A cabinet fan on a robot blows through a 2 mm side panel, and the opening needs a grille that hides the fan and keeps fingers out. With the fan's centre as zero, the panel's hole is 89 mm across, and the fan's four screw heads lie flush at ±41 mm both ways. Holes for 2.9 mm tapping screws, 9.5 mm long, from inside are at ±66 mm across, 74 mm below and 116 mm above the centre. Other fittings leave 90 mm free to each side and 200 mm up and down. The grille is in full view, indoors, and bears only a leaning hand; 100 a year.

Sloped blades, slots and a hollow back in one piece suit printing at this volume. Tough resin is sanded and painted to match the panel.

The grille is 164 mm wide and 330 mm high, and stands out 12 mm. Four blades at 63.5 mm pitch each shade a slot 148 mm wide and 5 mm high, too narrow for a finger. Cheeks 4 mm thick close the sides and taper to the panel at top and bottom.

A recess 116 mm wide and 4 mm deep in the back covers the fan's screws and spreads air from the round hole to all four slots. The slots add up to 2,960 mm², but the outer two are fed only through that shallow recess, so the airflow has to be tested.

The 2.4 mm pilot holes lie outside the recess, where the resin is about 10 mm thick. They are 8.2 mm deep and stay hidden from the front.

The part in build123d (millimetres):

```python
"""Louvre. It stands out along +y from the panel's face.

LOUVRE_X, LOUVRE_Z and LOUVRE_SCREWS are places on the robot, where the fan's centre is at x = -92, z = 689.
The part is built with the fan's centre at x = 0, but keeps the robot's heights.
"""

import math
from build123d import *

LOUVRE_X, LOUVRE_Z, LOUVRE_PITCH, LOUVRE_RISE = (-174, -10), (524, 854), 63.5, 12
LOUVRE_SCREWS = [(x, z) for x in (-158, -26) for z in (615, 805)]
X = (1, 0, 0)
Y = (0, 1, 0)
Z = (0, 0, 1)
CUT = Mode.SUBTRACT
STANDING = (Align.CENTER, Align.CENTER, Align.MIN)


def corners(points):
    """A closed outline of (u, v) or (u, v, radius) points, as a list of single points and three-point arcs."""
    out = []
    for a, p, b in zip(points[-1:] + points[:-1], points, points[1:] + points[:1]):
        here = Vector(*p[:2])
        if len(p) < 3 or not p[2]:
            out.append([here])
            continue
        u, v = (Vector(*a[:2]) - here).normalized(), (Vector(*b[:2]) - here).normalized()
        half = math.acos(u.dot(v)) / 2
        out.append([here + u * (p[2] / math.tan(half)), here + (u + v).normalized() * (p[2] / math.sin(half) - p[2]), here + v * (p[2] / math.tan(half))])
    return out


def outline(points, plane=Plane.XY):
    turns = corners(list(points))
    with BuildSketch(plane) as sketch:
        with BuildLine():
            for here, after in zip(turns, turns[1:] + turns[:1]):
                if len(here) == 3:
                    ThreePointArc(*here)
                if (after[0] - here[-1]).length > 1e-6:
                    Line(here[-1], after[0])
        make_face()
    return sketch.sketch


def slab(points, axis, start, end, mode=Mode.ADD):
    """An outline extruded along an axis; its points are (y, z), (x, z) or (x, y)."""
    plane = {X: Plane.YZ.offset(start), Y: Plane.XZ.offset(-start), Z: Plane.XY.offset(start)}[axis]
    extrude(outline(points, plane), amount=end - start, dir=axis, mode=mode)


def oblong(u0, u1, v0, v1, r=0):
    return [(u0, v0, r), (u1, v0, r), (u1, v1, r), (u0, v1, r)]


def block(x0, x1, y0, y1, z0, z1, r=0, mode=Mode.ADD):
    slab(oblong(x0, x1, y0, y1, r), Z, z0, z1, mode)


def rods(d, starts, along, length, mode=Mode.ADD):
    with Locations(*[Plane(origin=at, z_dir=along) for at in starts]):
        Cylinder(d / 2, length, align=STANDING, mode=mode)


def pierce(d, points, axis=Z, start=-1, length=1100):
    """Plain holes along an axis, at points given as for slab."""
    rods(d, [{X: (start, u, v), Y: (u, start, v), Z: (u, v, start)}[axis] for u, v in points], axis, length, CUT)


LOUVRE_MID = sum(LOUVRE_X) / 2

half, (low, top) = (LOUVRE_X[1] - LOUVRE_X[0]) / 2, LOUVRE_Z
steps = [(low + top) / 2 + k * LOUVRE_PITCH for k in (-1.5, -0.5, 0.5, 1.5)]
with BuildPart() as part:
    slab([(0, low), (2, low)] + [p for z in steps for p in ((6, z - 4), (LOUVRE_RISE, z + 8))] + [(2, top), (0, top)], X, -half, half)
    for x in (-half, half - 4):
        slab([(0, low), (2, low), (LOUVRE_RISE, low + 35), (LOUVRE_RISE, top - 35), (2, top), (0, top)], X, x, x + 4)
    block(-58, 58, 0, 4, steps[0], steps[-1], mode=CUT)
    for z in steps:
        block(8 - half, half - 8, 0, LOUVRE_RISE, z, z + 5, mode=CUT)
    pierce(2.4, [(x - LOUVRE_MID, z) for x, z in LOUVRE_SCREWS], Y, 0, 8.2)

result = part.part
```
